Beside the gripper on a robot's hand, a suction stem with an M10 x 1 thread hangs upright, held by a nut above and one below, each 14 mm across flats. What holds the stem out from the hand is to be designed, for 3,000 hands a year. The stem's axis lies 32 mm out from a flat vertical face of the hand's block. Two M4 screws come level out of that face, 10 mm apart, evenly either side of the stem's line and 5 mm above the block's lower edge; they reach 8 mm past the face. At worst the robot presses down on the stem with 83 N. The hand works indoors, in dry air, and weight on it counts against the payload.

A plain block does this: 6061 bar, 43 mm long, 20 mm wide and 10 mm thick, milled in two set-ups. Its underside is level with the hand's, so the two M4 threads lie at half its thickness. They are 10 mm deep for screws that reach 8.

The stem passes through a 10.3 mm hole, which leaves nearly 5 mm of metal at each side and almost 6 at the end, and gives both nuts a full seat.

Pressing with 83 N at 32 mm makes 2,660 N mm at the joint. The arm pivots there on its edge, 5 mm from the screws, so each takes about 2,660 / 5 / 2 = 266 N, a small part of an M4 screw's preload. In the arm itself the stress stays below 15 MPa. The stem's hole is made from above and the two threads from the end. The long sides stay plain: nothing on the hand needs a hole there, and one would cost a third set-up on each of 3,000 arms a year.

CAD program (FreeCAD, mm):

```python
"""Stem arm. The block's face lies at x = -18 and its lower edge at z = 119; the stem's axis is at x = -50, y = -22."""

import FreeCAD as App
import Part
from FreeCAD import Vector

PITCH = {2.5: 0.45, 3: 0.5, 4: 0.7, 5: 0.8, 6: 1, 8: 1.25, 10: 1.5}
HAND_W = 36
HAND_LOW = 119
STEM_AT = (-50, -22)
STEM_ARM_W = 20
STEM_ARM_T = 10
STEM_ARM_END = -61
STEM_SCREW_Y = (STEM_AT[1] - 5, STEM_AT[1] + 5)


def drill(shape, points, direction, d, depth):
    """Holes from the given points into the piece, along a direction."""
    return shape.cut([Part.makeCylinder(d / 2, depth, p, direction) for p in points])


def tap(shape, points, direction, m, depth):
    """Blind threads; the core hole goes three pitches deeper."""
    shape = drill(shape, points, direction, m, depth)
    return drill(shape, points, direction, round(m - PITCH[m], 1), depth + 3 * PITCH[m])


STEM_SCREWS = [Vector(-HAND_W / 2, y, HAND_LOW + STEM_ARM_T / 2) for y in STEM_SCREW_Y]

arm = Part.makeBox(
    -HAND_W / 2 - STEM_ARM_END,
    STEM_ARM_W,
    STEM_ARM_T,
    Vector(STEM_ARM_END, STEM_AT[1] - STEM_ARM_W / 2, HAND_LOW),
)
upright = [e for e in arm.Edges if abs(e.CenterOfMass.z - (HAND_LOW + STEM_ARM_T / 2)) < 1e-6]
arm = arm.makeFillet(1, upright)
arm = drill(arm, [Vector(*STEM_AT, HAND_LOW + STEM_ARM_T)], Vector(0, 0, -1), 10.3, STEM_ARM_T)
arm = tap(arm, STEM_SCREWS, Vector(-1, 0, 0), 4, 10)

result = arm
Part.show(result)
```
